Something must keep a syringe's plunger from turning or falling out, yet let the user take it out for cleaning. Use a screw from below; distances are from the plunger's axis.

The barrel's skin is at 6.25 mm. A recess 3.7 mm across has its flat floor at 5.4 mm, and an M2.5 hole goes on from there into the plunger's 5 mm bore. The plunger, 4.95 mm across, has a closed groove underneath, 2 mm wide, its floor at 1.65 mm.

The plunger slides 51 mm and stops against the screw under its own weight only; the driving thrust never reaches it. Steam at 134 °C, 3,000 a year.

A thread running in the groove would scrape it, so the thread ends 2.6 mm from the axis, outside the bore, and a plain tip goes on. The tip is 1.9 mm across, which leaves 0.05 mm a side in the groove. It ends at 1.8 mm, 0.15 mm clear of the groove's floor.

The head has to pull up tight on its seat, as the screw gets no thread lock and must come out for cleaning. A 0.9 mm relief under the head lets it seat. The head is 3.5 mm across and 1.1 mm high, so its rounded crown stands 0.25 mm above the barrel. A slit 1 mm wide takes a plain screwdriver.

The steel is 420, turned, threaded and hardened, so that slit and tip survive repeated use.

CAD program (CadQuery, mm):

```python
"""Guide screw. X runs from the seat under the head outward, through the head; the plunger's axis crosses it at x = -5.4."""

import cadquery as cq

SCREW_D = 2.5
NECK_L = 0.9
NECK_R = 0.95
SCREW_L = 2.8
SCREW_SHANK = [(-SCREW_L, NECK_R), (0.3 - SCREW_L, SCREW_D / 2), (-NECK_L, SCREW_D / 2), (-NECK_L, NECK_R), (0, NECK_R)]
SCREW_HEAD, HEAD_H, SLIT_W, SLIT_DEPTH = 3.5, 1.1, 1, 0.6
DOG_L = 0.8

rim = (0.55, SCREW_HEAD / 2)
crown = (HEAD_H, 0.8)
corners = [(-SCREW_L - DOG_L, NECK_R), *SCREW_SHANK, (0, SCREW_HEAD / 2), rim, crown]
start, end = (corners[0][0], 0), (corners[-1][0], 0)

outline = (
    cq.Sketch()
    .polygon([start, *corners, end, start])
    .vertices(cq.selectors.NearestToPointSelector((*rim, 0)))
    .fillet(0.3)
    .reset()
    .vertices(cq.selectors.NearestToPointSelector((*crown, 0)))
    .fillet(1.8)
    .reset()
)

screw = cq.Workplane("XY").placeSketch(outline).revolve(360, (0, 0, 0), (1, 0, 0))
slit = cq.Workplane("XY", origin=(HEAD_H, 0, 0)).box(2 * SLIT_DEPTH, SLIT_W, 2 * SCREW_HEAD)

result = screw.cut(slit)
```
